The robot car's black body needs a teal accent round its front left corner, so that students see at a glance which end leads. Measure from the vertical axis of that corner, at floor level.

The body's outer face is a quarter round of radius 20 mm, followed by a flat side wall running back. It reaches from 21.5 to 86.5 mm above the floor. A wheel hub passes through a slot in the side wall: the slot's front edge is 21.5 mm behind the corner axis and its round top 46.5 above the floor. The wheel's inner face turns 7.5 mm outside the side wall, and the tips of its roller screws 7. Its hub's screw heads turn 3.6 mm outside the wall, within 14 mm of the wheel's axis, which lies 30.5 behind the corner axis and 37.5 above the floor. Nothing may cover the slot or come near the wheel. There is no load except fingers and cleaning cloths. One per car, 1,500 a year.

An accent that carries nothing can be thin: 1 mm of ABS coloured right through, so scratches stay teal. It keeps one thickness and curves one way only, so it is laser-cut flat and bent to the 20 mm corner; no mould is needed. Standing 1 mm proud, it leaves 6 mm to the wheel's roller screws and 2.6 to the hub's screw heads.

The shape is an open loop, 37.5 to 63.5 mm above the floor, with bars 4.5 mm high along top and bottom. It starts 23 degrees round from the nose, so all of it lies on the curve and the side, and its upper edge rises towards the rear. The lower bar stops 19 mm behind the corner axis, 2.5 short of the hub's slot. The upper bar passes above the slot and runs on to 26 mm. With no holes in it, the loop is held by adhesive tape on its back.

The part in FreeCAD (millimetres):

```python
"""Left trim."""

import FreeCAD as App
import Part
from FreeCAD import Vector
from math import radians, sin, tan

LENGTH = 260
CORNER_R = 20
END = LENGTH / 2
TRIM_T, TRIM_BAR, TRIM_Z, TRIM_NOSE_Z, TRIM_ENDS = 1, 4.5, (37.5, 63.5), 57, (-91, -84)
TRIM_START, TRIM_FACING, TRIM_WINDOW, TRIM_KNEE = 23, 30, 38, 68  # degrees round the corner, from the nose


def profile(placement, corners):
    """Outline through corners (u, v), or (u, v, radius) where they are rounded."""
    points = [placement.multVec(Vector(c[0], 0, c[1])) for c in corners]
    bends = []
    for i, point in enumerate(points):
        if len(corners[i]) == 3:
            radius = corners[i][2]
            back = (points[i - 1] - point).normalize()
            ahead = (points[(i + 1) % len(points)] - point).normalize()
            half = back.getAngle(ahead) / 2
            reach = radius / tan(half)
            middle = point + (back + ahead).normalize() * (radius / sin(half) - radius)
            bends.append((point + back * reach, middle, point + ahead * reach))
        else:
            bends.append((point,))
    edges = []
    for i, bend in enumerate(bends):
        edges.append(Part.LineSegment(bends[i - 1][-1], bend[0]).toShape())
        if len(bend) == 3:
            edges.append(Part.Arc(*bend).toShape())
    return Part.Face(Part.Wire(edges))


def make_left_trim():
    """Teal loop round the nose's corner. Origin on the floor, in the corner's axis."""
    low, high = TRIM_Z
    low_end, high_end = (y + END - CORNER_R for y in TRIM_ENDS)
    middle = CORNER_R + TRIM_T / 2
    front, bar, knee = (middle * sin(radians(a - TRIM_FACING)) for a in (TRIM_START, TRIM_WINDOW, TRIM_KNEE))

    base, up = Vector(0, 0, low), Vector(0, 0, 1)
    trim = Part.makeCylinder(CORNER_R + TRIM_T, high - low, base, up, 90)
    trim = trim.cut(Part.makeCylinder(CORNER_R, high - low, base, up))
    trim.rotate(Vector(0, 0, 0), up, -90)
    trim = trim.fuse(Part.makeBox(TRIM_T, high_end, high - low, Vector(CORNER_R, 0, low))).removeSplitter()

    turn = App.Rotation(up, TRIM_FACING)
    depth = turn.multVec(Vector(0, 4 * CORNER_R, 0))
    facing = App.Placement(depth * -0.5, turn)
    outline = [(front, low, 5), (3 * CORNER_R, low), (3 * CORNER_R, high), (knee, high, 18), (front, TRIM_NOSE_Z, 3.5)]
    trim = trim.common(profile(facing, outline).extrude(depth))
    window = [(bar, low + TRIM_BAR, 1.5), (3 * CORNER_R, low + TRIM_BAR), (3 * CORNER_R, high - TRIM_BAR), (knee + 1, high - TRIM_BAR, 13), (bar, TRIM_NOSE_Z - 2.5, 1.5)]
    trim = trim.cut(profile(facing, window).extrude(depth))

    # the lower bar stops short of the hub's slot
    slot = Part.makeBox(CORNER_R, CORNER_R, 3 * TRIM_BAR, Vector(CORNER_R / 2, low_end, low - 1.5 * TRIM_BAR))
    return trim.cut(slot).removeSplitter()


result = make_left_trim()
Part.show(result)
```
